Inside a robot's hollow base, the cable harness and the earth bar need a fixed place under the deck. 1,000 are wanted a year.

Datum: the upright axis and the deck's underside; x points away from the service window.

- The deck has two M6 threads, 13 mm deep, at x -84, y ±28.
- Gearbox screw heads fill the deck's underside to 60 mm from the axis.
- Harness clip: one M6 screw, with the loop's centre 18 mm below it. The loop is 22 mm across outside, and holds the bundle level, 72 mm below the deck and 30 mm to one side.
- Earth bar: 92 × 9 × 6.5 mm, two M4 screws 82 mm apart. Its wires enter from below.
- The screws of the clip and the earth bar are driven from the window, at x -212.
- The harness may be tugged with 100 N.
- The holder should conduct to the deck.

An angle does this with one bend: a foot under the deck and a leg that hangs down, facing the window. I cut it by laser from 4.76 mm S235 and zinc plate it, since paint would insulate the earth joint.

The leg's far side stands at x -62, just outside the gearbox screw heads. The foot runs back to x -98 and takes two M6 screws in 6.6 mm holes.

The earth bar sits 24 mm below the deck, with the clip's thread at 54 mm. The leg goes on to 84 mm, so it backs the whole clip loop, and its 96 mm width backs the bar from end to end. Screws go into threads in the plate, as nobody can hold a nut behind it.

A 100 N tug at 72 mm bends the leg with 7.2 N m: 7,200 / 362 mm³ ≈ 20 MPa.

CAD program (build123d, mm):

```python
"""Cable holder, drawn upside down: z = 0 is the deck's underside, and z points down from it."""

from types import SimpleNamespace as Sizes
from build123d import *

PITCH = {3: 0.5, 4: 0.7, 5: 0.8, 6: 1, 8: 1.25, 10: 1.5, 12: 1.75, 16: 2}
CLEAR = {3: 3.4, 4: 4.5, 5: 5.5, 6: 6.6, 8: 9, 10: 11, 16: 18}
PANEL_T = 4.76
HOLDER_X, HOLDER_FOOT_X, HOLDER_W, HOLDER_H, HOLDER_R = -62, -98, 96, 84, 5
HOLDER_SCREWS, HOLDER_CLIP, EARTH_BAR_DROP = [(-84, 28), (-84, -28)], (30, -54), 24
EARTH_BAR_SCREWS = [(-41, 0), (41, 0)]


def facing(side, x=0, y=0, z=0):
    """A work plane through a point that looks along "+X", "-Y" and so on."""
    normal = [int(side[0] + "1") * (side[1] == axis) for axis in "XYZ"]
    return Plane((x, y, z), x_dir=(0, 1, 0) if side[1] == "X" else (1, 0, 0), z_dir=normal)


def turned(profile, plane=Plane.XY):
    """The solid of a half section, given as (radius, height), about the plane's normal."""
    with BuildPart(mode=Mode.PRIVATE) as solid:
        with BuildSketch(Plane.XZ):
            Polygon(*profile, align=None)
        revolve(axis=Axis.Z)
    return solid.part.solid() if plane == Plane.XY else solid.part.solid().moved(plane.location)


def ring(inner, outer, low, high, plane=Plane.XY):
    return turned([(inner / 2, low), (outer / 2, low), (outer / 2, high), (inner / 2, high)], plane)


def hole(kind, name, plane, spots, d, depth, stock=0, core=0, lead=0, pitch=0):
    """A round machined feature: depth below the plane, stock of metal above it, the diameter that is already open, the lead-in chamfer."""
    return Sizes(kind=kind, name=name, plane=plane, spots=spots, d=d, depth=depth, stock=stock, core=core, lead=lead, pitch=pitch)


def drilled(name, plane, spots, d, depth, stock=0):
    return hole("drill", name, plane, spots, d, depth, stock)


def tapped(name, plane, spots, d, depth, pitch=0):
    return hole("tap", name, plane, spots, d, depth, pitch=pitch or PITCH[d])


def tap_drill(cut):
    """Diameter and depth of the hole that is drilled for a thread."""
    return round(cut.d - cut.pitch + 0.01, 1), cut.depth + 2 * cut.pitch


def machine(cuts):
    """Takes machined features out of the part that is being built."""
    tools = []
    for cut in cuts:
        if cut.kind in ("face", "pocket"):
            with BuildSketch(cut.plane, mode=Mode.PRIVATE) as outline:
                RectangleRounded(cut.width, cut.height, cut.radius)
            tools.append(Solid.extrude(outline.sketch.face(), cut.plane.z_dir * cut.stock))
            continue
        if cut.kind == "spigot":
            tools.append(ring(cut.d, cut.core, -cut.depth, 0, cut.plane))
            continue
        r = cut.d / 2
        mouth = [(r + cut.lead, 0), (r, -cut.lead)] if cut.lead else [(r, cut.stock)]
        floor = [(r, -cut.depth), (0, -cut.depth)]
        if cut.kind == "tap":
            core, deep = tap_drill(cut)
            floor = [(r, -cut.depth), (core / 2, -cut.depth), (core / 2, -deep), (0, -deep)]
        tool = turned([(0, cut.stock), *mouth, *floor])
        tools += [tool.moved(cut.plane.location * Pos(x, y)) for x, y in cut.spots]
    add(tools, mode=Mode.SUBTRACT)


def bent_angle(start, corner, height, thickness, radius):
    """The side view of a bracket: its foot lies on z = 0 from start to corner, where its leg rises."""
    with BuildSketch(mode=Mode.PRIVATE) as side:
        heel = (corner - thickness, thickness)
        Polygon((start, 0), (corner, 0), (corner, height), (heel[0], height), heel, (start, thickness), align=None)
        fillet(side.vertices().sort_by_distance(heel)[0], radius)
        fillet(side.vertices().sort_by_distance((corner, 0))[0], radius + thickness)
    return Plane.XZ * side.sketch


HOLDER_FACE = facing("-X", HOLDER_X - PANEL_T)


def cable_holder_cuts():
    return [drilled("screw holes", facing("-Z"), HOLDER_SCREWS, CLEAR[6], PANEL_T + 1), tapped("clip thread", HOLDER_FACE, [HOLDER_CLIP], 6, PANEL_T + 2),
            tapped("earth bar threads", HOLDER_FACE, [(x, -EARTH_BAR_DROP) for x, _ in EARTH_BAR_SCREWS], 4, PANEL_T + 2)]


with BuildPart() as holder:
    extrude(bent_angle(HOLDER_FOOT_X, HOLDER_X, HOLDER_H, PANEL_T, HOLDER_R), amount=HOLDER_W / 2, both=True)
    machine(cable_holder_cuts())

result = holder.part
```
